A weight bench has two small wheels that must hang clear of the floor while it stands and take over when its front is lifted. The job here is the soft tyre.

Measure from the axle, which is 35 mm above the floor. The bench tips about a line on the floor 21 mm in front of the axle, and the tyre should touch down before it has tipped by 20 degrees. A steel tube's face stands 32.5 mm in front of the axle. Steel lugs on both sides are 24.4 mm apart, and the wheel can float 0.7 mm either way.

The tyre sits on a polypropylene rim 47 mm across, 14 mm wide and 40 mm across inside. It must not come off or creep when the bench is pushed sideways. Load up to 85 N, on tiles and wood that mustn't be marked. 40,000 a year.

The outside diameter follows from the clearances. At 56 mm the tyre hangs 7 mm above the floor, passes the steel tube with 4.5 mm to spare and touches down at about 16 degrees.

I choose a thermoplastic elastomer moulded straight over the rim. It is soft enough for tiles and wood, and needs no glue and no stretching-on. The rim sits inside the tyre: 4.5 mm of elastomer covers its outside, and 3 mm flanks run down both sides to the rim's inner diameter of 40 mm. A sideways push therefore bears on the rim and can't peel the tyre off.

That makes the tyre 20 mm wide. With the wheel floated fully to one side, 1.5 mm stays free at the lug. The tread's edges are rounded at 2 mm. Tread and flanks have 1 degree of draft from the middle plane, where the mould opens.

CAD program (OpenSCAD, mm):

```openscad
// Tyre.

$fn = 192;

WHEEL_D = 56;
WHEEL_W = 20;
WHEEL_EDGE = 2;
RECESS_D = 40;
CORE_D = 47;
CORE_W = 14;  // the core's rim lies inside the tyre
DRAFT = 1;

rim = CORE_W / 2 * tan(DRAFT);
side = (WHEEL_W - CORE_W) / 2 * tan(DRAFT);

// centre of the fillet between the drafted tread and the side
edge_z = WHEEL_W / 2 - WHEEL_EDGE;
edge_r = WHEEL_D / 2 - edge_z * tan(DRAFT) - WHEEL_EDGE / cos(DRAFT);
edge_steps = 24;

module half_profile() {
    polygon(concat(
        [
            [CORE_D / 2, 0],
            [WHEEL_D / 2, 0],
        ],
        [
            for (i = [0 : edge_steps])
                let (a = DRAFT + (90 - DRAFT) * i / edge_steps)
                [edge_r + WHEEL_EDGE * cos(a), edge_z + WHEEL_EDGE * sin(a)]
        ],
        [
            [RECESS_D / 2 + side, WHEEL_W / 2],
            [RECESS_D / 2, CORE_W / 2],
            [CORE_D / 2 - rim, CORE_W / 2],
        ]
    ));
}

module tyre() {
    rotate_extrude()
        union() {
            half_profile();
            mirror([0, 1]) half_profile();
        }
}

tyre();
```
